Dust and chips must be kept out of the open centre of a three-jaw gripper, where a greased wedge moves up and down. The cover for it rests on a round seat of 33.4 mm, taken as height zero, with three M2.5 threads 13 mm from the centre, midway between three radial slots 15 mm wide. The wedge rises to 0.4 mm below the seat, the jaws' inner ends slide in the slots 0.2 mm below it, their raised parts come in to 17 mm from the centre, and users' fingers may pass over everything at 2.3 mm above it; 1,200 are needed a year.

This is a dust cover with no working load, so a flat plate is enough. Stainless 304 needs no coating and stands up to chips. It is laser-cut, then drilled and countersunk in a jig.

At 1.9 mm thick the plate stays 0.4 mm under the fingers. Countersunk screws keep their heads flush; a 5.6 mm countersink is 1.25 mm deep and leaves 0.65 mm of straight hole under each head.

The outline is a 32.8 mm disc with three square tabs. The disc has 0.3 mm of play in its seat. The tabs are 14.4 mm wide, 0.3 mm clear of each slot wall, and reach 16.5 mm from the centre. They close the corners of the slots that a plain disc would leave open, and still clear the closed jaws by 0.5 mm.

The model, in CadQuery:

```python
"""Top plate."""

import math
import cadquery as cq

JAWS = (90, 210, 330)  # directions of the slots
FLANKS = (30, 150, 270)  # directions of the flanks between them
SLOT_W = 15
PLATE_D = 32.8
PLATE_T = 1.9
PLATE_GAP = 0.3
PLATE_TAB_X, PLATE_TAB_W = 16.5, SLOT_W - 2 * PLATE_GAP
PLATE_SCREW_R = 13
PLATE_HOLE_D = 3.1
PLATE_SINK_D = 5.6


def polar(r, angle):
    """x and y of a point r out in the direction angle."""
    return r * math.cos(math.radians(angle)), r * math.sin(math.radians(angle))


plate = cq.Workplane("XY").circle(PLATE_D / 2).extrude(PLATE_T)
tab = cq.Workplane("XY").box(
    PLATE_TAB_X, PLATE_TAB_W, PLATE_T, centered=(False, True, False)
)
for a in JAWS:
    plate = plate.union(tab.rotate((0, 0, 0), (0, 0, 1), a))

plate = (
    plate.faces(">Z")
    .workplane(origin=(0, 0, PLATE_T))
    .pushPoints([polar(PLATE_SCREW_R, a) for a in FLANKS])
    .cskHole(PLATE_HOLE_D, PLATE_SINK_D, 90)
)

result = plate
```
